One carrier holds the whole video set of a small quadcopter and floats on rubber. Datum: centre of the airframe plate's top, z up, nose to -y.

- Transmitter: 30.5 (x) x 32.5 (y) x 14.5 mm, 28 g, centre at y 3.1, underside at z 2.6. Long M1.6 screws from above at x ±12.75, y -9.65 and 15.85.
- Camera: 20 mm wide, 8.3 g, M2 side threads on an axis at y -32.8, z 5. A second M2 thread on each side lies 2.6 mm ahead of the axis and 4.0 mm below it with the camera level. It is set at 14 degrees and tilts from level to 40 degrees, with stops. Its back is 6.6 mm behind the axis.
- The two are joined by a 3 mm cable before fitting.
- Two antennas: 3.49 mm spigots, 4 mm long, 15.6 mm apart, pointing back and 41 degrees up, held without glue.
- Four rubber mounts at (±7.3, -17.8) and (±7.3, 23): 2.8 mm necks, gripping 1.2 mm from z 2.8. They let the carrier sink 1 mm.
- The plate under the carrier ends in front at y -20.8. Behind y 19.6 it is open between its rear ears and its arms, from x ±10.3 to ±16.3.
- Climbs at 3.5 g; the carrier itself stays below z 22.
- 20,000 a year.

An open frame is light and lets the wired transmitter slide in from the side. I mould it in PA6 as one piece, with slides for its sides.

- The top frame lies 0.2 mm above the transmitter and ends at z 19.4. Feet 1.6 mm thick carry the case and hold heat-set M1.6 inserts.
- The front posts and a low block behind each rear foot stand 33.0 mm apart round the 32.5 mm case, so it is guided as it slides in.
- Cheeks 1.4 mm thick clamp the camera. A rib inside each strut has two faces at 40 degrees to each other, which meet the camera's back at both ends of the tilt.
- The right front post steps round the camera's cable.
- Lugs 1.2 mm thick take the rubber mounts.
- Antenna bores are 3.4 mm, 0.09 mm under the spigots. A 2 mm slit lets each socket spring and grip. The bores slant across the slides, so they are reamed after moulding.

The part in CadQuery (millimetres):

```python
"""Cage. The slits core the antenna sockets to an even wall. The moulds' slides run only square, so the slanted bores are reamed."""

from math import cos, radians, sin, sqrt, tan
import cadquery as cq

STACK = 25.5  # square hole pattern of the transmitter
DRAFT = 1
FRAME_HOLE_D = 2.2
PRESS = 0.02
UNIT_W = 30.5
UNIT_Y, UNIT_Z = 3.1, 2.6
UNIT_HOLES = [(x * STACK / 2, UNIT_Y + y * STACK / 2) for x in (1, -1) for y in (1, -1)]
CAGE_TOP, FRAME_T = 19.4, 2.1
FRAME_Z = CAGE_TOP - FRAME_T
CAGE_X, RAIL_X, CHEEK_X, WAIST_X = 11.4, 10.2, 10, 7.2  # half widths: outside, inside at the top, inside at the camera
BROW_Y, TAIL_Y, TAIL_BAR_Y = -22.4, 23.3, 22.3
KNEES_Y, WAIST_Y = (-8, 14.4), (-3.4, 9.6)
BAR_Y = (-20, -15.6)
FRONT_WINDOW = ((RAIL_X, BAR_Y[1]), (RAIL_X, -8.5), (4.7, -2.4))
MIDDLE_WINDOW = ((5.2, -1), (5.2, 6.2))
REAR_WINDOW = ((4.3, 8), (RAIL_X, 14.8), (RAIL_X, TAIL_BAR_Y))
DECK_Z, DECK_T = 4, 1.2
FOOT_Z, SOLE_Z, FOOT_X = UNIT_Z, 1, 15.5
FRONT_FOOT_Y, REAR_FOOT_Y = (BAR_Y[1], -7), (13.2, 19.6)
FRONT_POST_Y, REAR_POST_Y = -13.4, 21.2
HEEL_X, HEEL_Z, HEEL_R, HEEL_BLEND = 16.4, 3.1, 1.8, 2  # the block behind each rear corner of the transmitter
HEEL_SOLE_X, HEEL_SOLE_Z, HEEL_SOLE_R = 12.2, 0.3, 1.2  # it hangs lower than the feet, between the plate's ear and arm
HEEL_RIB = ((CAGE_X, 9), (14.5, 6.3), (HEEL_X, FOOT_Z))  # the arc of its rib, in x and z
NOSE = ((-35.3, 8.4), (-36, 5), (-38.9, 3.2), (-38.9, -0.9), (-35, -0.7), (-31, 0.2), (-22, SOLE_Z))
CHEEK_WINDOW = ((BAR_Y[1], FRAME_Z), (-21.6, FRAME_Z), (-29.6, 10.1), (-29.6, 5.8), (-21.2, DECK_Z), (BAR_Y[1], DECK_Z))
GUSSET_T, GUSSET_Z = 1.2, 8.4
TIE_W = 1.6  # between the rear lugs; the front stays open below, so that the camera goes in on its cable
CHANNEL_Y, CHANNEL_Z, CHANNEL_T = -16.6, 13, 1.4  # the right post steps round the camera's cable, which slides in with the transmitter
PIVOT_Y, PIVOT_Z, PIVOT_BOSS_D, PIVOT_BOSS_H, PIVOT_RECESS_D = -32.8, 5, 5.2, 0.6, 3.9
SPARE_R, SPARE_ANGLE, SPARE_SINK = 4.8, 237, 0.3  # the camera's second thread, about the pivot with the camera level; the cheek has a sunk hole for it
STRUT_RIB_X = 7.8  # a rib inside each strut, whose nose stops the camera's back at both ends of the tilt
EDGE = 0.25
UNIT_INSERT_D, UNIT_INSERT_HEAD = 2.6, (3.4, 0.3)  # headed M1.6 heat-set insert
UNIT_SCREW_ROOM = 3  # round the heads of the transmitter's screws
SOCKET_D, SOCKET_BORE, SOCKET_DEPTH = 5.4, 3.4, 9.5
SOCKET_SLIT = 2  # along the socket's underside: it lets the socket spring, and a connected feed be laid in
DAMPERS = ((7.3, -17.8), (-7.3, -17.8), (7.3, 23), (-7.3, 23))
DAMPER_NECK = 2.8
LUG_R = 2.7
LUG_ROOT_X = 5.7
DAMPER_H = DECK_Z - DECK_T
ANTENNA_X, ANTENNA_Y, ANTENNA_Z, ANTENNA_SLOPE = 7.8, 25.9, 15.4, 41  # the mouth of the socket
TILT, TILT_RANGE = 14, (0, 40)
CAMERA_BACK = 6.6


def polar(radius, angle):
    return radius * cos(radians(angle)), radius * sin(radians(angle))


def both_sides(half):
    """A closed outline from its left half."""
    return [*half, *[(-x, y) for x, y in reversed(half)]]


def near(*places):
    """Selects the nearest to each place."""
    first, *rest = [cq.selectors.NearestToPointSelector(place) for place in places]
    return sum(rest, first)


def rounded(points, *fillets):
    """A sketch of a closed outline. Each fillet is a radius and the corners that it rounds."""
    sketch = cq.Sketch().polygon([*points, points[0]])
    for radius, *corners in fillets:
        sketch = sketch.reset().vertices(near(*corners)).fillet(radius)
    return sketch.reset()


def socket_plane():
    """On the mouth of an antenna socket, z along the antenna."""
    return cq.Plane((ANTENNA_X, ANTENNA_Y, ANTENNA_Z), (1, 0, 0), (0, *polar(1, ANTENNA_SLOPE)))


def socket_axis_z(y):
    return ANTENNA_Z + (y - ANTENNA_Y) * tan(radians(ANTENNA_SLOPE))


def cheek_holes():
    """In y and z: the pivot, and the spare hole over the camera's second thread."""
    y, z = polar(SPARE_R, SPARE_ANGLE - TILT)
    return (PIVOT_Y, PIVOT_Z), (PIVOT_Y + y, PIVOT_Z + z)


def tilt_stop():
    """In y and z, the nose and the crest of the strut's rib: the camera's back lies on the face under the nose when level, and on the face over it when fully raised."""
    y, z = PIVOT_Y + CAMERA_BACK, PIVOT_Z - CAMERA_BACK * tan(radians(TILT_RANGE[1] / 2))
    return (y, z), (y + (DECK_Z - z) * tan(radians(TILT_RANGE[1])), DECK_Z)


def heel():
    """A block with a rounded corner, which sweeps up into an arched rib on the rear post."""
    front, rib_y, top = REAR_FOOT_Y[1], TAIL_Y - GUSSET_T, HEEL_RIB[0][1]
    block = (
        cq.Workplane("XZ", origin=(0, TAIL_Y, 0))
        .moveTo(*HEEL_RIB[0])
        .threePointArc(*HEEL_RIB[1:])
        .lineTo(HEEL_X, HEEL_SOLE_Z)
        .lineTo(HEEL_SOLE_X, HEEL_SOLE_Z)
        .lineTo(CAGE_X, SOLE_Z)
        .lineTo(CHEEK_X, SOLE_Z)
        .lineTo(CHEEK_X, top)
        .close()
        .extrude(TAIL_Y - front)
        .edges(near((HEEL_X, (front + TAIL_Y) / 2, HEEL_SOLE_Z)))
        .fillet(HEEL_SOLE_R)
    )
    sweep_up = rounded(
        [(front, HEEL_Z), (rib_y, HEEL_Z), (rib_y, HEEL_Z + top), (front, HEEL_Z + top)],
        (HEEL_BLEND, (rib_y, HEEL_Z)),
    )
    plan = rounded(
        [(0, 0), (HEEL_X + 0.1, 0), (HEEL_X + 0.1, TAIL_Y + 0.1), (0, TAIL_Y + 0.1)],
        (HEEL_R, (HEEL_X, TAIL_Y)),
    )
    return (
        block
        .cut(cq.Workplane("YZ").placeSketch(sweep_up).extrude(HEEL_X))
        .intersect(cq.Workplane("XY").placeSketch(plan).extrude(top))
    )


drilled = True

lug_x, lug_end, (nose, crest) = DAMPERS[0][0] - LUG_R, CAGE_X - 0.5, tilt_stop()

# camera cheek with its sloping rail, strut and post
cheek_plane = cq.Workplane("YZ", origin=(CHEEK_X, 0, 0))
cheek = rounded(
    [(FRONT_POST_Y, SOLE_Z), (FRONT_POST_Y, CAGE_TOP), (BROW_Y, CAGE_TOP), *NOSE],
    (5, (BROW_Y, CAGE_TOP)),
    (1.6, *NOSE[:2]),
    (2.2, *NOSE[2:4]),
)
cheek_window = rounded(CHEEK_WINDOW, (1.2, *CHEEK_WINDOW[1:4]))
rear_post = (
    cheek_plane
    .polyline([(REAR_POST_Y, SOLE_Z), (TAIL_Y, SOLE_Z), (TAIL_Y, GUSSET_Z), (ANTENNA_Y - 0.3, ANTENNA_Z - 0.2),
               (TAIL_Y, FRAME_Z), (REAR_POST_Y, FRAME_Z)])
    .close()
    .extrude(CAGE_X - CHEEK_X)
)
side = (
    cheek_plane.placeSketch(cheek).extrude(CAGE_X - CHEEK_X)
    .cut(cheek_plane.placeSketch(cheek_window).extrude(CAGE_X - CHEEK_X))
    .union(rear_post)
    .union(heel())
)

# draft of the inner faces
side = side.cut(
    cq.Workplane("XZ")
    .polyline([(CHEEK_X, DECK_Z), (RAIL_X, FRAME_Z), (RAIL_X, CAGE_TOP), (0, CAGE_TOP), (0, DECK_Z)])
    .close()
    .extrude(50, both=True)
)

# the transmitter stands on these
sole = cq.Workplane("XY", origin=(0, 0, SOLE_Z))
front_foot = rounded(
    [(CHEEK_X, FRONT_FOOT_Y[0]), (FOOT_X - 2, FRONT_FOOT_Y[0]), (FOOT_X, FRONT_FOOT_Y[0] + 2.6),
     (FOOT_X, FRONT_FOOT_Y[1]), (CHEEK_X, FRONT_FOOT_Y[1])],
    (2, (FOOT_X, FRONT_FOOT_Y[1]), (FOOT_X, FRONT_FOOT_Y[0] + 2.6)),
)
toes = (UNIT_W / 2, REAR_FOOT_Y[0]), (UNIT_W / 2, REAR_FOOT_Y[1] - 2)
rear_foot = rounded(
    [(CHEEK_X, REAR_FOOT_Y[0]), *toes, (UNIT_W / 2 - 1.6, REAR_FOOT_Y[1]), (CHEEK_X, REAR_FOOT_Y[1])],
    (2, *toes),
)
for foot in (front_foot, rear_foot):
    side = side.union(sole.placeSketch(foot).extrude(FOOT_Z - SOLE_Z))

# front gusset
side = side.union(
    cq.Workplane("XZ", origin=(0, FRONT_FOOT_Y[0] + GUSSET_T, 0))
    .polyline([(CAGE_X, FOOT_Z), (FOOT_X - 2, FOOT_Z), (FOOT_X - 2, FOOT_Z + 0.6), (CAGE_X, GUSSET_Z)])
    .close()
    .extrude(GUSSET_T)
)

# rib with the tilt stop
side = side.union(
    cq.Workplane("YZ", origin=(STRUT_RIB_X, 0, 0))
    .polyline([crest, nose, (nose[0], SOLE_Z), (nose[0] + DECK_T, SOLE_Z), (crest[0] + DECK_T / 2, DAMPER_H),
               (BAR_Y[0], DAMPER_H), (BAR_Y[0], DECK_Z)])
    .close()
    .extrude(CHEEK_X - STRUT_RIB_X)
)

# damper lugs
deck = cq.Workplane("XY", origin=(0, 0, DAMPER_H))
x, y = DAMPERS[0]
front_lug = (
    deck
    .moveTo(lug_end, y - LUG_R)
    .lineTo(x, y - LUG_R)
    .threePointArc((lug_x, y), (LUG_ROOT_X, y + sqrt(LUG_R**2 - (x - LUG_ROOT_X) ** 2)))
    .lineTo(LUG_ROOT_X, FRONT_POST_Y - TIE_W / 2)
    .lineTo(lug_end, FRONT_POST_Y - TIE_W / 2)
    .close()
    .extrude(DECK_T)
)
x, y = DAMPERS[2]
rear_lug = (
    deck
    .moveTo(0, REAR_POST_Y - TIE_W)
    .lineTo(lug_end, REAR_POST_Y - TIE_W)
    .lineTo(lug_end, y + LUG_R)
    .lineTo(x, y + LUG_R)
    .tangentArcPoint((lug_x, y), relative=False)
    .lineTo(lug_x, REAR_POST_Y)
    .lineTo(0, REAR_POST_Y)
    .close()
    .extrude(DECK_T)
)
side = side.union(front_lug).union(rear_lug)

# antenna socket, hung from the rear bar by a web
mouth = socket_plane()
socket = cq.Workplane(obj=cq.Solid.makeCone(
    SOCKET_D / 2, SOCKET_D / 2 + SOCKET_DEPTH * tan(radians(DRAFT)), SOCKET_DEPTH, mouth.origin, mouth.zDir * -1
))
socket = socket.cut(
    cq.Workplane(cq.Plane((0, REAR_POST_Y, DECK_Z), (1, 0, 0), (0, *polar(1, -DRAFT))))
    .rect(60, 60)
    .extrude(-20)
)
web = (
    cq.Workplane("YZ", origin=(lug_x, 0, 0))
    .polyline([(TAIL_BAR_Y, FRAME_Z), *[(y, socket_axis_z(y)) for y in (TAIL_BAR_Y - 0.1, TAIL_Y + 0.1)], (TAIL_Y, FRAME_Z)])
    .close()
    .extrude(lug_end - lug_x)
)
side = side.union(socket.union(web))
side = side.cut(
    cq.Workplane(mouth)
    .center(0, SOCKET_BORE / 2)
    .slot2D(2 * SOCKET_BORE - 0.4, SOCKET_SLIT, 90)
    .extrude(-SOCKET_DEPTH)
)
if drilled:
    side = side.cut(cq.Workplane(mouth).circle(SOCKET_BORE / 2).extrude(-SOCKET_DEPTH))

# rim round the camera screw
outside = cq.Workplane("YZ", origin=(CAGE_X, 0, 0))
pivot, spare = cheek_holes()
side = side.union(
    outside.pushPoints([pivot]).circle(PIVOT_BOSS_D / 2).circle(PIVOT_RECESS_D / 2).extrude(PIVOT_BOSS_H)
)
side = (
    side.copyWorkplane(outside)
    .pushPoints([pivot])
    .hole(FRAME_HOLE_D, CAGE_X - CHEEK_X + EDGE)
    .pushPoints([spare])
    .cskHole(FRAME_HOLE_D, FRAME_HOLE_D + 2 * SPARE_SINK, 90, CAGE_X - CHEEK_X)
)

side = (
    side
    .cut(sole.pushPoints(UNIT_HOLES[:2]).circle(UNIT_INSERT_D / 2 - 2 * PRESS).extrude(DECK_Z - SOLE_Z))
    .cut(sole.pushPoints(DAMPERS[::2]).circle(DAMPER_NECK / 2).extrude(DECK_Z - SOLE_Z))
    # the inserts' heads lie flush
    .cut(sole.pushPoints(UNIT_HOLES[:2]).circle(UNIT_INSERT_HEAD[0] / 2).extrude(UNIT_INSERT_HEAD[1]))
)

# waisted top frame with its windows
frame_plane = cq.Workplane("XY", origin=(0, 0, FRAME_Z))
knees = [(CAGE_X, KNEES_Y[0]), (WAIST_X, WAIST_Y[0]), (WAIST_X, WAIST_Y[1]), (CAGE_X, KNEES_Y[1])]
frame = frame_plane.placeSketch(rounded(
    both_sides([(CAGE_X, BAR_Y[0]), *knees, (CAGE_X, TAIL_Y)]),
    (3, *both_sides(knees)),
    (1, *both_sides([(CAGE_X, TAIL_Y)])),
)).extrude(FRAME_T)
for window, corners, radius in (
    (FRONT_WINDOW, FRONT_WINDOW[1:], 1.6),
    (MIDDLE_WINDOW, MIDDLE_WINDOW, 0.8),
    (REAR_WINDOW, REAR_WINDOW[:2], 1.6),
):
    opening = rounded(both_sides(window), (radius, *both_sides(corners)))
    frame = frame.cut(frame_plane.placeSketch(opening).extrude(FRAME_T))
frame = frame.cut(frame_plane.pushPoints(UNIT_HOLES).circle(UNIT_SCREW_ROOM / 2).extrude(FRAME_T))

cage = frame.union(side).union(side.mirror("YZ"))

# channel for the camera's cable
cage = cage.union(
    cq.Workplane("XY", origin=(-CAGE_X, CHANNEL_Y - CHANNEL_T, CHANNEL_Z - CHANNEL_T))
    .box(CAGE_X - lug_x, BAR_Y[1] - CHANNEL_Y + CHANNEL_T, FRAME_Z - CHANNEL_Z + CHANNEL_T, centered=False)
)
cage = cage.cut(
    cq.Workplane("XY", origin=(-CAGE_X, CHANNEL_Y, CHANNEL_Z))
    .box(CAGE_X - lug_x, FRONT_POST_Y - CHANNEL_Y, FRAME_Z - CHANNEL_Z, centered=False)
)

top = cage.faces(">Z").val()
cage = cage.newObject([e for window in top.innerWires() for e in window.Edges()]).chamfer(EDGE)

result = cage
```
